- Encloses an 8:1 gear pair between a motor and a worm box, and carries the motor.
- Datum: the gear's axis at the worm box's face; z towards the motor, y up.
- Worm box: 120 mm flange, four M6 on 100 mm at 45 degrees.
- Cover, from z = 0: an 80 mm plug with an O-ring, 12.5 mm deep. Its three ears, 11.5 mm wide with M4 screws on 95 mm, must not stand above z = 0.
- Gear: 72.1 mm across, at z = 20 to 30, fitted from z = 0.
- Gear shaft's rear bearing: 35 x 11 mm, from z = 45.
- Pinion axis at y = -40. The motor adapter seats at z = 76: 54 mm spigot, four M5 on 64 mm. Its nose, up to 38.4 mm across, reaches to z = 36.5.
- Tooth force 390 N, thrust 135 N.
- Oil for life goes in before the cover.
- Washed down; 10,000 a year; whole drive under 20 kg.

Two parallel axes 40 mm apart have to be held in one piece, open at opposite ends: the gear goes in from the worm box's side and the pinion from the motor's. Pressure die casting in A380 forms both rooms with cores, keeps the mass down, and pays at 10,000 a year.

The 80 mm bore for the cover and the 35 mm seat for the rear bearing open to the same side, so they can be bored in line. A wide chamfer at the mouth leads the O-ring in. The bearing seat is 0.15 mm deeper than the bearing, which gives the shaft its end play.

Round the gear there is about 2 mm of air. The wall round the rear bearing is only about 3 mm, because the adapter's nose passes close beside it.

Three pockets, 3.2 mm deep, sink the cover's ears into the flange, so that it meets the worm box flat. There is no hole for an oil plug, since the open cover end serves for filling.

The part in CadQuery (millimetres):

```python
"""Helical housing."""

import math
import cadquery as cq

STOCK = 0.5  # on the machined faces of die castings
DRAFT = 1.5
FLOAT = 0.15  # end play of a shaft between its ball bearings
H35 = (35 + 0.01) / 2  # sliding seat of the ball bearing, H7
PITCH = {3: 0.5, 4: 0.7, 5: 0.8, 6: 1, 8: 1.25}
B6202 = (15, 35, 11)
B14_80 = (120, 100, 80, 3)
OFFSET = 40
CASE_FLANGE = 9
CASE_FLATS = 86
CASE_STEP = 48
CASE_END = 76
DOME_HALF = 26
TUBE_R = 31.5
ADAPTER_SPIGOT = 54
ADAPTER_CIRCLE = 64
LID_DEEP = 13
REAR_BEARING = 45
EAR_CIRCLE = 95
EAR_POCKET = 12.7
EAR_SEAT = 3.2
LID_MOUTH = 4


def turned(*profile):
    """A closed (r, z) profile revolved about z."""
    return cq.Workplane("XZ").polyline(profile).close().revolve(360, (0, 0, 0), (0, 1, 0))


def rod(*profile):
    """All between the axis and an open (r, z) profile."""
    return turned((0, profile[0][1]), *profile, (0, profile[-1][1]))


def pin(d, long):
    """A drafted boss or core pin, d across at z = 0 and thinner toward z = long."""
    return rod((d / 2, 0), (d / 2 - abs(long) * math.tan(math.radians(DRAFT)), long))


def tapped(d, depth):
    """A blind metric thread along -z, with the rest of its drilled hole."""
    r, end = (d - PITCH[d]) / 2, depth + 1.6 * PITCH[d]
    return turned((0, 0), (d / 2, 0), (d / 2, -depth), (r, -depth), (r, -end), (0, -end - 0.36 * r))


def at(z):
    return cq.Location((0, 0, z))


def circle_of(diameter, count, start):
    return [
        cq.Location((0, 0, 0), (0, 0, 1), start + i * 360 / count) * cq.Location((diameter / 2, 0, 0))
        for i in range(count)
    ]


def placed(body, places):
    """Copies of a body at the given locations."""
    return cq.Workplane("XY").newObject([body.val().moved(place) for place in places])


def above(plane):
    """All on the side of a plane that its normal points to."""
    return cq.Workplane(plane).rect(400, 400).extrude(200)


FLIP = cq.Location((0, 0, 0), (1, 0, 0), 180)
PINION_AXIS = cq.Location((0, -OFFSET, 0))
ADAPTER_HOLES, STAGE_HOLES = circle_of(ADAPTER_CIRCLE, 4, 45), circle_of(B14_80[1], 4, 45)
ADAPTER_THREAD = 12
EAR_HOLES = circle_of(EAR_CIRCLE, 3, 90)


def ears(z, wide, taper=0):
    """The pockets for the ears of the helical cover."""
    ear = (
        cq.Workplane("XY", origin=(0, 0, z))
        .moveTo(0, -wide / 2)
        .threePointArc((wide / 2, 0), (0, wide / 2))
        .lineTo(-9.5, wide / 2)
        .lineTo(-9.5, -wide / 2)
        .close()
        .extrude(EAR_SEAT, taper=taper)
    )
    return placed(ear, EAR_HOLES)


def gear_room():
    """The cored room for the gear and its rear bearing"""
    upper = (
        cq.Sketch()
        .circle(37.5)
        .circle(20.8, mode="s")
        .push([(0, 30.5)])
        .rect(43, 30, mode="i")
        .reset()
    )
    sides = (
        cq.Sketch()
        .push([(0, 2)])
        .rect(46.4, 32)
        .reset()
        .push([(23.5, -16.5), (-23.5, -16.5)])
        .circle(3.7)
        .reset()
        .clean()
        .circle(20.5, mode="s")
    )
    floor = cq.Workplane("XY", origin=(0, 0, REAR_BEARING))
    room = floor.placeSketch(upper).extrude(25, taper=DRAFT)
    room = room.cut(above(cq.Plane((0, 37, 61), (1, 0, 0), (0, 0.38, 1))))
    bore = rod((43.8, -STOCK), (39.6, LID_MOUTH - 0.3), (39.3, LID_DEEP - STOCK), (38.4, LID_DEEP - STOCK), (37.7, REAR_BEARING), (17.2, REAR_BEARING),
               (16.9, REAR_BEARING + 10.5), (14, REAR_BEARING + 10.5), (13.9, 57))
    return (
        room.union(cq.Workplane("XY", origin=(0, 0, REAR_BEARING)).placeSketch(sides).extrude(13.5, taper=DRAFT))
        .union(bore)
        .union(ears(-STOCK, EAR_POCKET - 2 * STOCK, taper=3))
    )


def pinion_room():
    """The cored room for the pinion and the adapter's nose"""
    room = rod((25.4, 14), (26.7, CASE_END + STOCK)).translate((0, -OFFSET, 0))
    return room.cut(rod((21.3, 14), (20.4, 58.5), (19, 60)))


def helical_coring():
    """Core pins for the threads, and pockets in the flange's face and the dome's end"""
    end = CASE_END + STOCK
    cores = (
        cq.Workplane("XY", origin=(0, 1.5, end))
        .placeSketch(cq.Sketch().rect(45, 22).vertices().fillet(3))
        .extrude(62.5 - end, taper=2)
    )
    cores = cores.union(placed(pin(4, -ADAPTER_THREAD), [PINION_AXIS * hole * at(end) for hole in ADAPTER_HOLES]))
    for hole, deep in zip(STAGE_HOLES, (7, 7, 14, 14)):
        cores = cores.union(placed(pin(4.6, deep), [hole * at(-STOCK)]))
    ring = (
        cq.Sketch()
        .circle(56)
        .circle(46.5, mode="s")
        .push(STAGE_HOLES)
        .rect(20, 13, mode="s")
        .reset()
        .push(EAR_HOLES)
        .rect(20, 19, mode="s")
        .reset()
    )
    cores = cores.union(cq.Workplane("XY", origin=(0, 0, -STOCK)).placeSketch(ring).extrude(5.5, taper=3))

    # arc slot, 8 wide, over 52 degrees
    r, half_angle = 51.25, math.radians(26)
    s, c = math.sin(half_angle), math.cos(half_angle)
    slot = (
        cq.Workplane("XY", origin=(0, 0, 5.5 - STOCK))
        .moveTo(-(r + 4) * s, -(r + 4) * c)
        .threePointArc((0, -(r + 4)), ((r + 4) * s, -(r + 4) * c))
        .threePointArc((r * s + 4 * c, -r * c + 4 * s), ((r - 4) * s, -(r - 4) * c))
        .threePointArc((0, -(r - 4)), (-(r - 4) * s, -(r - 4) * c))
        .threePointArc((-r * s - 4 * c, -r * c + 4 * s), (-(r + 4) * s, -(r + 4) * c))
        .close()
        .extrude(4, taper=3)
    )
    cores = cores.union(slot)
    return cores.union(placed(pin(4.8, 11), [cq.Location((x, -40, -STOCK)) for x in (26, -26)]))


def helical_housing_casting():
    flat, end = CASE_FLATS / 2, CASE_END + STOCK
    half = rod((B14_80[0] / 2, -STOCK), (B14_80[0] / 2, 10))
    # the back of the flange leans with the draft
    half = half.cut(
        cq.Workplane("XZ")
        .polyline([(0, 11), (0, CASE_FLANGE + 0.6), (70, CASE_FLANGE - 0.8), (70, 11)])
        .close()
        .extrude(70, both=True)
    )
    half = half.union(
        cq.Workplane("XY", origin=(0, 0, 5))
        .polyline([(0, -32.5), (30, -31.5), (flat, -18.5), (flat, 18), (18, flat), (0, flat + 0.6)])
        .close()
        .extrude(CASE_STEP - 4)
    )
    # raised strip
    half = half.union(cq.Workplane("YZ", origin=(flat - 1, 2, 26)).rect(14, 42).extrude(2.2, taper=10))
    half = half.cut(
        cq.Workplane("XZ")
        .polyline([(0, 50), (50, 50), (50, CASE_STEP - 0.4), (0, CASE_STEP + 1)])
        .close()
        .extrude(70, both=True)
    )

    # the dome over the rear bearing
    dome = (
        cq.Workplane("YZ")
        .polyline([(-25, 40), (flat + 0.6, 40), (flat + 0.6, 54), (40.5, 64), (10, 75.5), (-25, 75.5)])
        .close()
        .extrude(DOME_HALF, taper=DRAFT)
    )
    dome = dome.cut(
        cq.Workplane("XY", origin=(0, 0, 40))
        .polyline([(18, flat), (flat, 18), (flat, 60), (1, 60)])
        .close()
        .extrude(40)
    )
    half = half.union(dome)

    # gussets
    gussets = (
        cq.Workplane("YZ", origin=(24, 0, 0))
        .pushPoints([(15, 53), (-5, 53)])
        .rect(3.6, 14)
        .extrude(flat - 26, taper=2)
        .cut(above(cq.Plane((flat - 2, 0, CASE_STEP), (0, 1, 0), (0.65, 0, 1))))
    )
    half = half.union(gussets)

    half = half.union(rod((15, 7), (TUBE_R - 2, 8.5), (TUBE_R, end)).translate((0, -OFFSET, 0)))
    # keel
    half = half.union(
        cq.Workplane("YZ")
        .polyline([(-60, 9), (-60, end), (-78, end), (-72.5, 9)])
        .close()
        .extrude(2, taper=5)
    )
    # ridge
    half = half.union(
        cq.Workplane("YZ")
        .polyline([(40, 9), (flat + 1.8, 9), (flat + 1.8, 53), (41.3, 64.2), (39, 64.2)])
        .close()
        .extrude(2, taper=5)
    )

    # bosses of the adapter's screws
    for hole, start, foot in [(ADAPTER_HOLES[0], 46, -16), (ADAPTER_HOLES[3], 56, -64)]:
        x, y, _ = (PINION_AXIS * hole).toTuple()[0]
        boss = (
            cq.Workplane("XY", origin=(0, foot, end))
            .slot2D(2 * math.hypot(x, y - foot) + 16, 16, math.degrees(math.atan2(y - foot, x)))
            .extrude(start - 1 - end)
            .intersect(above(cq.Plane((x, 0, start), (0, 1, 0), (-0.03, 0, 1))))
        )
        half = half.union(boss)

    for hole in STAGE_HOLES[3:]:
        half = half.union(
            cq.Workplane("YZ", origin=(20, hole.toTuple()[0][1], 12))
            .placeSketch(cq.Sketch().rect(13, 16).vertices().fillet(4))
            .extrude(21, taper=2)
        )
    half = half.intersect(above("YZ"))

    return half.mirror("YZ", union=True).cut(gear_room()).cut(pinion_room()).cut(helical_coring())


housing = helical_housing_casting().intersect(
    cq.Workplane("XY").box(200, 200, CASE_END, centered=(True, True, False))
)
r = B14_80[2] / 2
housing = housing.cut(rod((r + LID_MOUTH, 0), (r, LID_MOUTH), (r, LID_DEEP)))
housing = housing.cut(rod((H35, REAR_BEARING), (H35, REAR_BEARING + B6202[2] + FLOAT)))
housing = housing.cut(ears(0, EAR_POCKET))
housing = housing.cut(placed(cq.Workplane("XY").circle(2).extrude(CASE_FLANGE + 1), EAR_HOLES))
housing = housing.cut(placed(tapped(6, 12), [FLIP * hole for hole in STAGE_HOLES]))
r = ADAPTER_SPIGOT / 2
housing = housing.cut(
    rod((r, CASE_END - 8), (r, CASE_END - 0.8), (r + 0.8, CASE_END)).translate((0, -OFFSET, 0))
)
housing = housing.cut(
    placed(tapped(5, ADAPTER_THREAD), [PINION_AXIS * at(CASE_END) * hole for hole in ADAPTER_HOLES])
)

result = housing
```
